This cover keeps fingers and clothing out of the drives in the left upper arm of a worn robot. Take the shoulder axis as datum, with x outward, y backward and z up; the elbow axis is at z = −300. The mechanism inside reaches from z = 31 to −331, from y = −56 to 56, and out to x = 57, and the cover must stay within x = 72. Toward the wearer, a flat panel 2.5 mm thick closes the arm at x = −14.5, and screws can be driven only through that panel. At the shoulder a 9 mm thick arm, about 50 mm wide and between x = −9 and 0, leaves to the rear and swings from −15° to 100°; at the elbow a block inside x = 0 sweeps a 32 mm radius. Two a year, at most 420 mm long.

Two shells a year never repay a mould, so this one is laser-sintered in PA12, then sanded and painted. At 380 mm it stays in one piece, without a seam.

The wall is 2.5 mm, and the outside is crowned to x = 64. Six bosses grow from the wall to the flat rim at x = −14.5. Their 2.3 mm holes take 2.9 mm tapping screws through the inner panel, so no screw shows outside. The top boss stands at y = −48, z = −20, just below the shoulder's opening, and the panel's designer is asked to put its screw hole there.

The arm at the shoulder stays inside x = 0, so its opening is cut only to x = 1.5 and the outer face stays closed. At either end of the swing the opening leaves at least 26 mm beside the arm; a wedge cut close to the swing would leave about 4 mm, and crush a finger that needs 25 mm. A 4 mm vent slot lies in a scoop 1 mm deep near the shoulder; there is also a 5 mm port in the front.

The shoulder's opening is 16 mm wide in x, enough for a finger, so a fabric gaiter closes it. Its pleats fold inward, into the room beside the arm. It is glued to the panel's outer face, wrapped and tied round the arm and the cable on it, and held round the outside of the shell's edge by hook-and-loop tape, notched at the port, so that the shell still comes off. Just behind the shell the arm widens into a foot, which at −15° comes within 1 mm of the panel's rear edge, and would crush a finger and nip the gaiter there. The panel's designer is asked to cut that edge back until 25 mm is left; the gaiter closes this notch too.

The elbow has no opening in this shell, as that too would let a finger in. The closed end wall is 35.5 mm from the elbow axis on its inside, and so clears the 32 mm sweep by 3.5 mm. The elbow's block passes through the panel instead; the gap beside it there, up to 20.5 mm, is one that the panel's designer is asked to close.

The model, in build123d:

```python
"""Left upper arm shell."""

from functools import cache
from math import atan2, cos, degrees, hypot, pi, radians, sin, sqrt
from types import SimpleNamespace as Sizes
from build123d import *

X = Vector(1, 0, 0)
Y = Vector(0, 1, 0)
LEFT = 1
LEG = Sizes(
    name="Leg", radius=40, stroke=105, rope=3, ropes=(-1.6, 1.6), plane=19, idler_r=25,
    main=(49, 59), guide=(-29, -25), drum=(14, 48.5), drum_d=83, hub=None, barrel=(9, 18), lead_off=(-45, 5), bend=15, neck=7, slit=3.2,
    pin=20, pin_bore=11, pin_head=(34, 2.5), pin_end=8, bearing=(20, 42, 15), race=((38, 3), (33, 15)), inner_face=28, bearing_at=(15, 33.5), seats=(30, 33.5), spacer=26, lock_nut=(32, 6),
    hub_screw=6, hub_tap=15.5, hub_circle=31, hub_index=(45, 90), hub_holes=(0, 90, 180, 270), hub_dowels=(), dowel=(6, 16),
    screw=16, lead=5, bore=7, journal=12, nut_at=136, nut=28, nut_gap=4, overrun=3.5, collar=(34, 3), nose=26, nut_bearing=(30, 47, 18),
    housing=54, wall=4, foot=(14, 8), mount=5, mount_length=20, mount_y=20, mount_z=(6, -7), dowel_y=8, lid=5, lid_screw=4, lid_pitch=43,
    motor=(44, 76), encoder=(36, 12), shaft=6, pilot=(20, 2), motor_x=-2, centres=55.1, motor_screw=4, motor_pitch=34,
    tooth=3, teeth=(50, 20), belt=9, belt_back=1.2, wheel_hub=40, recess=29, coupling=(25, 32), grip=10, spigot=12, yoke=10, yoke_web=3, yoke_boss=20, roller=(10, 4), stud=5,
    idler_w=10, axle=(12, 18), needle=16, fork=(20, 18), fork_end=12, tie=8, tie_nut=(6.5, 8), tie_length=35, take_up=6,
    post=Sizes(thick=8, y=(-8, 13), top=8, finger=14, heel=(13, 16, 7), dowel=4.5, screw=8, screw_length=16),
    sleeve=9.1, plug=10, plug_pitch=0.75, stop_pin=(8, 16), stop_r=28.5, stop_arc=180,
    lead_window=(72, -15, 26, 20), rated=40, peak=80, speed=242, amps=4.6, wire="AWG18", bus_wire="AWG18", contact=7, clip=5.2,
)
ARM = Sizes(
    name="Arm", radius=30, stroke=68, rope=2, ropes=(-1.1, 1.1), plane=15, idler_r=17,
    main=(36, 44), guide=(-14.5, -11.5), drum=(0, 35.5), drum_d=62, hub=(48, 11), barrel=(7, 11), lead_off=(-48, 15), bend=10, neck=5.5, slit=3.4,
    pin=15, pin_bore=9, pin_head=(24, 2), pin_end=0.5, bearing=(15, 28, 7), race=((24, 0.3), (21, 7)), inner_face=21, bearing_at=(6, 28.5), seats=(13, 28.5), spacer=20, lock_nut=(25, 5),
    hub_screw=4, hub_tap=12.5, hub_circle=19, hub_index=(0, 60), hub_holes=(60, 120, 240, 300), hub_dowels=(30, 150, 210, 330), dowel=(4, 12),
    screw=10, lead=2, bore=4.6, journal=8, nut_at=88, nut=19, nut_gap=3, overrun=2.5, collar=(23, 2), nose=17, nut_bearing=(20, 32, 14),
    housing=38, wall=3, foot=(10, 7), mount=4, mount_length=14, mount_y=14, mount_z=(4.5, -5), dowel_y=5.5, lid=3, lid_screw=3, lid_pitch=30,
    motor=(30, 60), encoder=(26, 11), shaft=4, pilot=(12, 1.5), motor_x=4, centres=36.6, motor_screw=3, motor_pitch=23,
    tooth=2, teeth=(48, 16), belt=6, belt_back=0.7, wheel_hub=26, recess=22, coupling=(20, 25), grip=8, spigot=10, yoke=7, yoke_web=2, yoke_boss=15, roller=(7, 3), stud=3,
    idler_w=8, axle=(8, 13), needle=12, fork=(14, 13), fork_end=8, tie=5, tie_nut=(4, 5.1), tie_length=25, take_up=5,
    post=Sizes(thick=6, y=(-4.5, 9.5), top=4.5, finger=10, heel=(10, 10, 5), dowel=3.5, screw=5, screw_length=12),
    sleeve=6.1, plug=7, plug_pitch=0.5, stop_pin=(6, 12), stop_r=21, stop_arc=165,
    lead_window=(39, -12, 20, 18), rated=27, peak=36, speed=148, amps=1.8, wire="AWG20", bus_wire="AWG22", contact=4, clip=4,
)
IDLER_TILT = 30
SEAT = 0.02
for k in (LEG, ARM):
    k.back_plane = k.plane + k.idler_r
    k.rim_at = k.hub[1] if k.hub else k.drum[0]
    k.stop_depth = k.stop_pin[1] - (k.main[1] - k.main[0])
    k.dowel_hole = k.dowel[0] + SEAT / 2
    k.groove, k.ridge = 4 * k.ropes[1], 0.3 * k.rope
    k.lid_at = k.nut_at + k.collar[1] + k.nut_bearing[2]
    k.housing_at = k.lid_at - k.nut_bearing[2] - k.wall
    k.belt_at = k.lid + 2.5
    k.wheels = [round(n * k.tooth / pi - k.tooth / 4, 2) for n in k.teeth]
    k.coupling_at = k.nut_at + k.nut + k.nut_gap
    k.yoke_at = k.coupling_at + k.coupling[1] + k.yoke_web - k.yoke / 2
    k.screw_length = k.stroke + k.nut + k.nut_gap
    k.nose_length = k.nut_at + k.nut - k.lid_at
    k.passage = k.barrel[0] + 0.5
    k.idler_d = 2 * k.idler_r + k.rope
    k.idler_x = k.plane + k.idler_r * sin(radians(IDLER_TILT))
    k.idler_y = -k.radius + k.idler_r * cos(radians(IDLER_TILT))
    k.fork_reach = k.idler_d / 2 + 1.5 + k.fork_end
    k.post_reach = k.fork_reach + k.take_up
    k.post.screw_at = (k.post.thick + k.post.heel[0] / 2, k.post.y[0] + k.post.heel[1] / 2)
    k.motor_y = -k.radius + sqrt(k.centres ** 2 - (k.plane - k.motor_x) ** 2)
    k.belt_angle = degrees(atan2(-(k.motor_y + k.radius), k.motor_x - k.plane))
UPPER_ARM_ROWS = [(42, -17, 40, -16, 24), (36, -17, 47, -29, 37), (20, -17, 53, -43, 50), (-10, -17, 58, -54, 59), (-70, -17, 63, -63, 66),
                  (-150, -17, 64, -66, 68), (-230, -17, 63, -60, 62), (-290, -17, 58, -46, 47), (-318, -17, 53, -35, 35),
                  (-333, -17, 46, -22, 22), (-338, -17, 38, -11, 11)]
ARM_SHELL_BOSSES = [(-48, -20), (-50, -35), (-57, -110), (-57, -185), (59, -110), (59, -185)]
ARM_VENT = Sizes(slot=((-30, 2), (-34, -26), 4), scoop=[(-26, -8), (-36, -8), (-41, -30), (-37, -62), (-24, -52)], depth=1)
PORT = 5
UPPER_ARM_PORT = (8, -20, 26)
ARM_WALL = 2.5


def skin_section(z, x0, x1, y0, y1, edge, corner, crown):
    """A shell's outline: flat toward the wearer, flat in front and behind, crowned outside."""
    depth, middle = y1 - y0, (y0 + y1) / 2
    edge, corner = min(edge, depth / 5), min(corner, depth / 4, (x1 - x0) / 3)
    eave, ridge = x1 - crown * depth, x1 + crown * depth * 0.6
    blend = eave + (ridge - eave) * corner / (depth / 2)
    spans = [[(x0, y0 + edge), (x0, y1 - edge)], [(x0, y1 - edge), (x0, y1), (x0 + edge, y1)], [(x0 + edge, y1), (eave - corner, y1)],
             [(eave - corner, y1), (eave, y1), (blend, y1 - corner)], [(blend, y1 - corner), (ridge, middle), (blend, y0 + corner)],
             [(blend, y0 + corner), (eave, y0), (eave - corner, y0)], [(eave - corner, y0), (x0 + edge, y0)], [(x0 + edge, y0), (x0, y0), (x0, y0 + edge)]]
    return Wire([Edge.make_bezier(*[(x, y, z) for x, y in span]) for span in spans])


def even(rows, count=22):
    """Rows at even steps, on curves that pass through the given ones without overshoot."""
    steps = [hypot(b[0] - a[0], 2 * max(abs(v - u) for u, v in zip(a[1:], b[1:]))) for a, b in zip(rows, rows[1:])]
    rates = [[(v - u) / h for u, v in zip(a, b)] for a, b, h in zip(rows, rows[1:], steps)]
    slopes = [rates[0], *([2 * p * q / (p + q) if p * q > 0 else 0 for p, q in zip(a, b)] for a, b in zip(rates, rates[1:])), rates[-1]]
    out = []
    for i in range(count):
        s, n = i * sum(steps) / (count - 1), 0
        while n < len(steps) - 1 and s > steps[n]:
            s, n = s - steps[n], n + 1
        t, h = s / steps[n], steps[n]
        out.append([(1 + 2 * t) * (1 - t) ** 2 * a + t * (1 - t) ** 2 * h * p + t * t * (3 - 2 * t) * b + t * t * (t - 1) * h * q
                    for a, b, p, q in zip(rows[n], rows[n + 1], slopes[n], slopes[n + 1])])
    return out


def inset(rows, wall, shut):
    """The rows of the room inside a wall. shut says for the upper and the lower end whether the wall closes it."""
    out = []
    for n, row in enumerate(rows):
        a, b = rows[max(n - 1, 0)], rows[min(n + 1, len(rows) - 1)]
        slopes = [(v - u) / (b[0] - a[0]) for u, v in zip(a[1:], b[1:])]
        lean = (slopes[3] - slopes[2]) / 2
        shift = wall * lean / hypot(1, lean)
        if n in (0, len(rows) - 1):
            shift = (wall if shut[n > 0] else -1) * (1 if n else -1)
        out.append((row[0] + shift, *(v + sign * wall * hypot(1, s) + s * shift for v, s, sign in zip(row[1:], slopes, (1, -1, 1, -1)))))
    return out


def skin(rows, wall=0, shut=(True, True), edge=10, corner=22, crown=0.08, crease=None):
    rows = inset(rows, wall, shut) if wall else rows
    lofted = lambda run: Solid.make_loft([skin_section(*row, max(edge - wall, 1), corner - wall, crown) for row in even(run)])
    return lofted(rows[:crease + 1]) + lofted(rows[crease:]) if crease else lofted(rows)


def block(xs, ys, zs, mode=Mode.ADD):
    (x0, x1), (y0, y1), (z0, z1) = sorted(xs), sorted(ys), sorted(zs)
    add(Solid.make_box(x1 - x0, y1 - y0, z1 - z0, Plane((x0, y0, z0))), mode=mode)


def drill(places, along, d, depth):
    if places:
        add([Solid.make_cylinder(d / 2, depth, Plane(at, z_dir=along)) for at in places], mode=Mode.SUBTRACT)


def outline(points, radius=0):
    """A face through corner points, rounded by radius; a point's third number is a radius of its own."""
    with BuildSketch(mode=Mode.PRIVATE) as sketch:
        corners = [p[:2] for p in points]
        turn = sum(a[0] * b[1] - a[1] * b[0] for a, b in zip(corners, corners[1:] + corners[:1]))
        Polygon(*(corners if turn > 0 else corners[::-1]), align=None)
        for p in points:
            if r := p[2] if len(p) > 2 else radius:
                fillet(sketch.vertices().sort_by_distance((p[0], p[1], 0))[0], r)
    return sketch.sketch


def slab(face, start, end, plane=Plane.XY, mode=Mode.ADD):
    """Extrudes a face on that plane, from one offset to another."""
    extrude(plane.offset(start) * face, amount=end - start, dir=plane.z_dir, mode=mode)


def slot(a, b, width):
    with BuildSketch(mode=Mode.PRIVATE) as sketch:
        SlotCenterPoint(((a[0] + b[0]) / 2, (a[1] + b[1]) / 2), b, width)
    return sketch.sketch


def handed(part, side):
    return part if side == LEFT else mirror(part, Plane.YZ)


@cache
def upper_arm_skin(wall=0):
    rows = [(z, x0 - 10, *rest) for z, x0, *rest in UPPER_ARM_ROWS]
    return skin(rows, wall, edge=4, corner=16)


@cache
def upper_arm_shell():
    rim = ARM.guide[0]
    with BuildPart() as room:
        add(upper_arm_skin(ARM_WALL))
        for y, z in ARM_SHELL_BOSSES:
            slab(slot((y, z), (1.4 * y, z), 8), rim - 1, rim + 14, Plane.YZ, Mode.SUBTRACT)
    with BuildPart() as p:
        add(upper_arm_skin())
        add(room.part, mode=Mode.SUBTRACT)
        block((-60, rim), (-100, 100), (-400, 100), Mode.SUBTRACT)
        slab(outline([(-70, 4), (90, -92), (90, 70), (-70, 70)]), rim - 1, 1.5, Plane.YZ, Mode.SUBTRACT)  # the arm at the shoulder swings here, with a finger's room at either end; a gaiter closes it
        slab(slot(*ARM_VENT.slot), 40, 80, Plane.YZ, Mode.SUBTRACT)
        with BuildPart(mode=Mode.SUBTRACT):
            slab(outline(ARM_VENT.scoop, 2), 40, 80, Plane.YZ)
            add(upper_arm_skin(ARM_VENT.depth), mode=Mode.SUBTRACT)
        drill([UPPER_ARM_PORT], -Y, PORT, 40)
        drill([(rim, y, z) for y, z in ARM_SHELL_BOSSES], X, 2.3, 10)
    return p.part


side = LEFT

result = handed(upper_arm_shell(), side)
```
